- Short shaft that turns a drive through a right angle in a robot's wrist: mitre gear at one end, belt pulley at the other. Two identical ones per robot, 400 a year.
- Datum: the mitre gears' apex, outward positive.
- Mitre gear up to +28, bore Ø12, keyway 4 × 1.8 mm, then a 1 mm shim.
- Two bearings 20 × 42 × 12, at +44 to +56 and +75 to +87.
- Seal for Ø20 at +95 to +102; grease inside, dry belt outside.
- Pulley from +104, bore Ø16, keyway 5 × 2.3 mm. Its end washer sits at +121.
- Gear, shaft and bearings go in together from the pulley's side, through a Ø42 bore that narrows to Ø39.
- Peak torque about 7 N m, 2,850 rpm.

Gear and pulley both overhang, so the shaft is thickest between the bearings and steps down toward each end. It is turned from 42CrMo4, and the seal's land is hardened and ground.

A Ø25 waist, 19 mm long, is the shoulder for both bearings, which press on from opposite ends. The outer Ø20.01 journal runs on to +104, so bearing and seal share one ground diameter, and its end is the stop for the pulley.

The pulley sits on Ø16 with a 5 × 14 mm key. The shaft ends at +120.5, half a millimetre short of the washer, so an M5 screw clamps the pulley itself. The gear sits on Ø12 and is drawn against its shim by an M4 screw. Its key is the most loaded place: 7.2 N m / 6 mm = 1,200 N on 1.5 × 8 mm, or 100 MPa.

CAD program (build123d, mm):

```python
"""Cross shaft."""

from dataclasses import dataclass, replace
from math import acos, cos, degrees, dist, radians, sin, tan
from types import SimpleNamespace as Sizes
from build123d import *

LEAD = 0.8
POINT = 140  # drill point
TIGHT = 0.01
PITCH = {3: 0.5, 4: 0.7, 5: 0.8, 6: 1, 8: 1.25, 10: 1.5, 12: 1.75, 16: 2}
KEY = {  # DIN 6885-1 by width, and the low form of DIN 6885-3; shaft and hub are the depths of the keyways
    **{w: Sizes(width=w, height=h, shaft=t1, hub=t2) for w, h, t1, t2 in ((4, 4, 2.5, 1.8), (5, 5, 3, 2.3), (6, 6, 3.5, 2.8), (10, 8, 5, 3.3))},
    "low": Sizes(width=5, height=3, shaft=1.9, hub=1.2)}
BEARING = {"6801": (12, 21, 5), "6901": (12, 24, 6), "6202": (15, 35, 11), "6004": (20, 42, 12), "6906": (30, 47, 9), "6009": (45, 75, 16), "6912": (60, 85, 13)}  # ISO 15
SMALL_MITRE = Sizes(module=1.5, teeth=24, face=7, bore=12, key=4, hub=23, nose=0, back=28, screw=0, shim=1, shim_d=16, start=14.5, key_at=21.5, key_length=12)
CROSS_SHAFT = Sizes(inner=44, outer=75, waist=25, pulley=104, end=121, d=16, key=14, way=39, lip=5)


def facing(way, at=(0, 0, 0), x=None):
    """A frame at a point, with its z along way."""
    return Plane(at, x_dir=x or ((0, 1, 0) if way[0] else (1, 0, 0)), z_dir=way).location


def up(z, turn=0):
    return Location((0, 0, z), (0, 0, turn))


def polar(r, angle):
    return r * cos(radians(angle)), r * sin(radians(angle))


FORE = (1, 0, 0)
UP = (0, 0, 1)
DOWN = (0, 0, -1)
PLAN = facing(UP)


@dataclass
class Holes:
    """Equal holes; the z of each place points out of the metal."""
    places: list
    d: float
    depth: float
    kind: str = "drill"  # drill, tap or ream
    through: bool = False
    sink: tuple = None  # counterbore: diameter, depth
    cone: float = 0  # countersink diameter
    pitch: float = 0

    def thread(self):
        return self.pitch or PITCH[self.d]

    def core(self):
        if self.kind == "tap":
            return round(self.d - self.thread() + 0.01, 1)
        return round(self.d - (0.5 if self.d > 13 else 0.2), 1) if self.kind == "ream" else self.d

    def drilled(self):
        return self.depth + (0 if self.through or self.kind == "drill" else 2 * self.thread() if self.kind == "tap" else 1)

    def moved(self, frame):
        return replace(self, places=[frame * p for p in self.places])


def outline(points):
    """A face from corners (x, y) or (x, y, radius)."""
    flat, stops = [Vector(p[0], p[1]) for p in points], []
    for k, p in enumerate(points):
        here = flat[k]
        if len(p) < 3 or not p[2]:
            stops.append((here, None, here))
            continue
        a, b = (flat[k - 1] - here).normalized(), (flat[(k + 1) % len(flat)] - here).normalized()
        half = acos(a.dot(b)) / 2
        stops.append((here + a * (p[2] / tan(half)), here + (a + b).normalized() * (p[2] / sin(half) - p[2]), here + b * (p[2] / tan(half))))
    edges = []
    for (start, middle, end), following in zip(stops, stops[1:] + stops[:1]):
        if middle is not None:
            edges.append(Edge.make_three_point_arc(start, middle, end))
        if (following[0] - end).length > 1e-6:
            edges.append(Edge.make_line(end, following[0]))
    return upright(Face(Wire(edges)))


def upright(face):
    return face if face.normal_at().Z > 0 else -face


def path(*stops):
    """A face through points; a pair of points is an arc through the first to the second."""
    edges, here = [], stops[0]
    for stop in (*stops[1:], stops[0]):
        arc = isinstance(stop[0], tuple)
        end = stop[1] if arc else stop
        if dist(here, end) > 1e-6:
            edges.append(Edge.make_three_point_arc(here, *stop) if arc else Edge.make_line(here, end))
        here = end
    return upright(Face(Wire(edges)))


def on_circle(centre, r, angle):
    return centre[0] + r * cos(radians(angle)), centre[1] + r * sin(radians(angle))


def hull(r0, r1, span):
    """The band round two wheels, the second one span along x."""
    a, far = degrees(acos((r0 - r1) / span)), (span, 0)
    return path(polar(r0, a), ((-r0, 0), polar(r0, -a)), on_circle(far, r1, -a), ((span + r1, 0), on_circle(far, r1, a)))


def prism(face, frame, start, end, mode=Mode.ADD, taper=0):
    extrude(frame * up(start) * face, amount=abs(end - start), dir=Plane(frame).z_dir * (1 if end > start else -1), taper=taper, mode=mode)


def turned(profile, frame=PLAN, mode=Mode.ADD):
    """Revolves corners (radius, z) about the z of frame."""
    revolve(frame * Rot(90, 0, 0) * outline(profile), Axis(frame.position, Plane(frame).z_dir), mode=mode)


def shaft(start, *rows, bore=0, lead=LEAD):
    """The profile of a stepped shaft: its start, then (diameter, end) for each step. Every outside corner has a lead-in; a low step is all lead-in."""
    points, z = [(bore / 2, start)], start
    for before, (d, end), after in zip((0, *(d for d, _ in rows)), rows, (*(d for d, _ in rows[1:]), 0)):
        r = d / 2
        points += [(r, z + r - before / 2)] if 0 < d - before <= 2.01 else [(r - lead, z), (r, z + lead)] if d > before else [(r, z)]
        points += [(r, end - lead), (r - lead, end)] if d > after else [(r, end)]
        z = end
    return points + [(bore / 2, z)]


def hole_profile(h):
    r, tip = h.core() / 2, 0 if h.through else h.core() / 2 / tan(radians(POINT / 2))
    mouth = [(h.d / 2, 0)]
    if h.sink:
        mouth = [(h.sink[0] / 2, 0), (h.sink[0] / 2, -h.sink[1]), (h.d / 2, -h.sink[1])]
    if h.cone:
        mouth = [(h.cone / 2, 0), (h.d / 2, (h.d - h.cone) / 2)]
    floor = [] if h.drilled() == h.depth else [(r, -h.depth), (r, -h.drilled())]
    return [(0, 0), *mouth, (h.d / 2, -h.depth), *floor, (0, -h.drilled() - tip)]


def drill(*patterns):
    for h in patterns:
        tool = Solid.revolve(Rot(90, 0, 0) * outline(hole_profile(h)), 360, Axis.Z)
        add([p * tool for p in h.places], mode=Mode.SUBTRACT)


def key_face(width, length):
    return hull(width / 2, width / 2, length - width).moved(Pos((width - length) / 2, 0))


def key_frame(d, key, z):
    """The floor of a keyway on the +x side of a shaft along z."""
    return facing(FORE, (d / 2 - KEY[key].shaft, 0, z), UP)


def keyways(*slots):
    """Cuts keyways given as (shaft diameter, key, middle, length)."""
    for d, key, z, length in slots:
        prism(key_face(KEY[key].width, length), key_frame(d, key, z), 0, d / 2, Mode.SUBTRACT)


PINION_BEARING = SMALL_MITRE.back + SMALL_MITRE.shim
GEAR_KEYWAY = (SMALL_MITRE.bore, SMALL_MITRE.key, SMALL_MITRE.key_at, SMALL_MITRE.key_length)
GEAR_THREAD = Holes([facing(DOWN, (0, 0, SMALL_MITRE.start))], 4, 10, "tap")
CROSS_JOURNAL = BEARING["6004"][0] + TIGHT
CROSS_PROFILE = shaft(SMALL_MITRE.start, (SMALL_MITRE.bore, PINION_BEARING), (CROSS_JOURNAL, CROSS_SHAFT.inner + BEARING["6004"][2]), (CROSS_SHAFT.waist, CROSS_SHAFT.outer),
                      (CROSS_JOURNAL, CROSS_SHAFT.pulley), (CROSS_SHAFT.d, CROSS_SHAFT.end - 0.5), lead=0.6)
CROSS_KEYWAYS = [GEAR_KEYWAY, (CROSS_SHAFT.d, 5, CROSS_SHAFT.pulley + CROSS_SHAFT.key / 2 + 1, CROSS_SHAFT.key)]
CROSS_THREAD = Holes([up(CROSS_SHAFT.end - 0.5)], 5, 12, "tap")

with BuildPart() as part:
    turned(CROSS_PROFILE)
    keyways(*CROSS_KEYWAYS)
    drill(GEAR_THREAD, CROSS_THREAD)

result = part.part
```
